Design the lower half of a clamp that holds a 33.5 mm aluminium tube, the body of an underwater grabber arm, in a saddle under an ROV. With the tube's axis as datum, the saddle's lugs end 0.25 mm above it and have M3 threads on 50 mm across by 26 mm along. Each screw is tightened to 0.45 N m, about 750 N. The tube must not turn under 6.3 N m of roll, nor slide under 118 N. A load of 69 N pressing down 428 mm ahead of the clamp must not open the joint. Nothing may hang lower than 21 mm below the axis. The strap lives in sea water, and we need 1,000 a year.

Four screws press the tube with 3,000 N. At a friction of 0.15 on both halves that holds 2 x 3,000 x 0.15 x 16.75 mm = 15 N m of roll, more than twice the need. The downward load adds about 500 N to each front screw, less than its 750 N of preload.

The strap itself is bent most where the lugs meet the ring. So I draw the outside as a 21.5 mm radius set above the tube's centre: 2 mm thick underneath and about 4 mm at the lugs. There, two screws on a 6.7 mm lever give about 120 MPa, pull included, which A356 bears once heat-treated. The lugs are 4 mm thick with a 1.5 mm blend below.

They stop 0.25 mm short of the axis, so the joint keeps a 0.5 mm gap and the screws clamp the tube, not the lugs. A curved section of changing thickness suits investment casting. The 3.4 mm holes are drilled, and the piece is painted.

CAD program (FreeCAD, mm):

```python
"""Clamp strap."""

import math

import FreeCAD as App
import Part
from FreeCAD import Vector

M3 = (3, 0.5, 2.5, 3.4)
TUBE_D = 33.5
LUG_X = 29
LUG_CORNER = 3
CLAMP_GAP = 0.5
CLAMP_SCREWS = (50, 26)
STRAP_T = 2  # under the tube; it thickens toward the lugs
STRAP_R = 21.5
STRAP_L = 32
STRAP_LUG = 4
STRAP_BLEND = 1.5
AXIS_Z = TUBE_D / 2 + STRAP_T


def clamp_screws():
    return [(x * CLAMP_SCREWS[0] / 2, y * CLAMP_SCREWS[1] / 2) for x in (-1, 1) for y in (-1, 1)]


def strap_casting():
    """The clamp's lower half: a ring that is thickest where its lugs bend it."""
    split, centre = CLAMP_GAP / 2, STRAP_R - AXIS_Z
    under = split + STRAP_LUG
    bore_x = math.sqrt((TUBE_D / 2) ** 2 - split ** 2)
    ring_x = math.sqrt(STRAP_R ** 2 - (centre + under) ** 2)

    def point(x, z):
        return Vector(x, -STRAP_L / 2, z)

    right = Part.makePolygon([point(bore_x, -split), point(LUG_X, -split),
                              point(LUG_X, -under), point(ring_x, -under)])
    outside = Part.Arc(point(ring_x, -under), point(0, -AXIS_Z), point(-ring_x, -under)).toShape()
    left = Part.makePolygon([point(-ring_x, -under), point(-LUG_X, -under),
                             point(-LUG_X, -split), point(-bore_x, -split)])
    bore = Part.Arc(point(-bore_x, -split), point(0, -TUBE_D / 2), point(bore_x, -split)).toShape()
    section = Part.Wire(right.Edges + [outside] + left.Edges + [bore])
    strap = Part.Face(section).extrude(Vector(0, STRAP_L, 0))

    bends = [e for e in strap.Edges
             if abs(abs(e.CenterOfMass.x) - ring_x) < 1e-3 and abs(e.CenterOfMass.z + under) < 1e-3]
    strap = strap.makeFillet(STRAP_BLEND, bends)
    tips = [e for e in strap.Edges
            if abs(abs(e.CenterOfMass.x) - LUG_X) < 1e-3
            and abs(abs(e.CenterOfMass.y) - STRAP_L / 2) < 1e-3]
    return strap.makeFillet(LUG_CORNER, tips)


strap = strap_casting()
holes = [Part.makeCylinder(M3[3] / 2, AXIS_Z, Vector(x, y, -AXIS_Z)) for x, y in clamp_screws()]

result = strap.cut(holes)
Part.show(result)
```
